- Top of a small guided trolley: it carries loads up to 40 kg, set down directly or on bolted racks.
- The body below is 340 × 400 mm with 20 mm corner radii. Datum: its middle; x across, y along.
- Support: an edge frame about 16 mm wide, and two upright 2 mm plates at y ±108, from x −130 to 130.
- M5 nuts for holding it down sit in the frame at (±160, ±110) and (±80, ±190).
- Racks bolt on from above with M5 screws at (±138, ±110) and (±80, ±168); nobody can reach underneath.
- Boxes slide across it, so nothing may stand proud.
- It comes off for access to the battery. Rental use, indoors; 300 a year.

Racks bolt on from above only, so the deck itself must hold M5 threads. That favours a thick, light plate: 4 mm of 5052-H32 gives five full pitches and weighs about 1.5 kg, where steel of that thickness would weigh over 4 kg.

The longest span is 214 mm, between the upright plates. If a 200 mm wide strip takes all 400 N in its middle, the stress is 400 × 214 / 4 / 533 = 40 MPa and the sag about 1 mm, both acceptable.

The outline follows the body, so no edge catches. Eight countersinks take the hold-down screws. An ISO 7046 M5 head needs 10.4 mm to lie flush, so in a 10 mm sink it could stand 0.2 mm proud and catch a box. The sinks are therefore 10.6 mm wide (`DECK_SINK_D`), which puts the heads 0.1 mm below the face. The blank is laser-cut, then countersunk and tapped in a jig, and powder coated matt black with the threads plugged.

The model, in build123d:

```python
"""Deck."""

from build123d import *

WIDTH, LENGTH, CORNER_R = 340, 400, 20
DECK_T = 4
SIDES = (1, -1)  # left, right
ENDS = (-1, 1)  # front, rear
CORNERS = [(s, e) for e in ENDS for s in SIDES]
CLEAR = {3: 3.4, 4: 4.5, 5: 5.5, 6: 6.6}  # clearance holes for screws
DECK_SIDE_Y, DECK_END_X, DECK_SCREW_IN, FIXTURE_IN = 110, 80, 10, 32
DECK_SINK_D, FIXTURE_THREAD = 10.6, 5  # an M5 head needs 10.4 to lie flush


def four(across, along, x=0, y=0):
    """The corners of a rectangle about (x, y)."""
    return [(x + s * across / 2, y + e * along / 2) for s, e in CORNERS]


def round_deck(inset):
    """Two places near each corner, so far in from the edge."""
    return four(WIDTH - 2 * inset, 2 * DECK_SIDE_Y) + four(2 * DECK_END_X, LENGTH - 2 * inset)


DECK_SCREWS, FIXTURE_HOLES = round_deck(DECK_SCREW_IN), round_deck(FIXTURE_IN)

with BuildPart() as deck:
    with BuildSketch():
        RectangleRounded(WIDTH, LENGTH, CORNER_R)
    extrude(amount=-DECK_T)
    with Locations(*DECK_SCREWS):
        CounterSinkHole(CLEAR[5] / 2, DECK_SINK_D / 2, counter_sink_angle=90)
    with Locations(*FIXTURE_HOLES):
        Hole(FIXTURE_THREAD / 2)

result = deck.part
```
